- Carries a rover's front wheel and takes its drive from a chain.
- Datum: the rover's middle plane; distances run outward along the axle.
- Bearings 6204 (20 × 14 mm) at 122 to 136 and 184 to 198 mm. The outer one locates the axle; the inner ring of the other must be fixed to it.
- Sprocket: bore 25 mm with an 8 mm keyway, at 146 to 174 mm. It is fitted from the inner end, and its own M6 set screw, at 164 mm, holds it on the axle.
- Seal sleeve, bore 20 mm, at 198 to 239 mm.
- Wheel hub, bore 20 mm with a 6 mm keyway, at 239 to 299 mm, drawn inward by a central M8 screw.
- Torque: up to 45 N·m from sprocket to hub. The chain then pulls 1,640 N, at 149 mm.
- Wheel loads at 275 mm: 441 N upward, with 309 N sideways at the 132.5 mm tyre radius.
- 120 a year.

At the outer bearing the wheel bends the axle with 441 × 84 + 309 × 132.5 = 78 N·m. At 20 mm diameter that is 99 MPa, which C45 carries without hardening. I turn it, mill the keyways and grind the seats.

The diameters follow the order of fitting. From the inner end they rise from 20 to 25 mm for the sprocket, and then to a 28 mm collar that stops both the sprocket and the outer bearing. The inner bearing stops at the 25 mm step, with a circlip groove behind it.

Bearing seats are 20.012 mm for a press fit. Sliding seats lie 0.03 mm under size, so hub and sleeve go on by hand.

The sprocket's key bears 45 / 0.0125 = 3.6 kN, and its keyway is 28 mm long. The hub's is 45 mm. The axle ends at 297 mm, 2 mm inside the hub, so the M8 screw clamps hub, sleeve and bearing against the collar.

The model, in build123d:

```python
"""Idler axle."""

from build123d import *

CORE = {6: 5, 8: 6.8}  # tapping drills
AXLE_D = 20
BEARING_W = 14
SEAT_D, SLIP = 20.012, 0.03  # m5 under the bearings; sliding seats lie SLIP under size
INNER_BEARING_Y = 122
OUTER_BEARING_Y = 184
IDLER_END_Y = 117
AXLE_END_Y = 297
SPROCKET_Y, SPROCKET_L, SPROCKET_BORE, COLLAR_D = 146, 28, 25, 28
CLIP_GROOVE_D = 19
CLIP_GROOVE_W = 1.3
HUB_KEY = (6, 6, 45, 269)
SPROCKET_KEY = (8, 7, 28, 159)
KEY_DEPTH = {6: (3.5, 2.8), 8: (4, 3.3)}  # in the shaft, in the hub


def turned(points):
    """Half a section (r, z), ready to revolve about z."""
    with BuildSketch(Plane.XZ) as section:
        with BuildLine():
            Polyline(*points, close=True)
        make_face()
    return section.sketch


def blind_thread(d, mouth, way, tap, drill):
    """(r, z) of a blind tapped hole, from the drill's point to the mouth."""
    core = CORE[d] / 2
    return [(r, mouth + way * depth) for r, depth in ((0, drill + 0.36 * core), (core, drill), (core, tap), (d / 2, tap), (d / 2, 0))]


def axle_profile(start):
    """(r, z) with z measured from the rover's middle plane."""
    slip, seat, wide, collar = (AXLE_D - SLIP) / 2, SEAT_D / 2, (SPROCKET_BORE - SLIP) / 2, COLLAR_D / 2
    groove, shoulder, stop, past = INNER_BEARING_Y - CLIP_GROOVE_W, INNER_BEARING_Y + BEARING_W, SPROCKET_Y + SPROCKET_L, OUTER_BEARING_Y + BEARING_W
    return [(slip - 1, start), (slip, start + 1), (slip, groove), (CLIP_GROOVE_D / 2, groove), (CLIP_GROOVE_D / 2, INNER_BEARING_Y), (seat, INNER_BEARING_Y),
            (seat, shoulder), (wide - 0.5, shoulder), (wide, shoulder + 0.5), (wide, stop), (collar, stop), (collar, OUTER_BEARING_Y), (seat, OUTER_BEARING_Y),
            (seat, past), (slip, past), (slip, AXLE_END_Y - 1), (slip - 1, AXLE_END_Y)]


AXLE_TAP, AXLE_DRILL = 24, 30
IDLER_KEYS = [(HUB_KEY, AXLE_D), (SPROCKET_KEY, SPROCKET_BORE)]
start = IDLER_END_Y
keys = IDLER_KEYS

section = turned([(0, start), *axle_profile(start), *blind_thread(8, AXLE_END_Y, -1, AXLE_TAP, AXLE_DRILL)[::-1]])
with BuildPart() as shaft:
    revolve(section, Axis.Z)
    for (w, _, length, middle), d in keys:
        with BuildSketch(Plane.YZ.offset(d / 2 - KEY_DEPTH[w][0])):
            with Locations((0, middle)):
                SlotOverall(length, w, rotation=90)
        extrude(amount=w, mode=Mode.SUBTRACT)

result = shaft.part
```
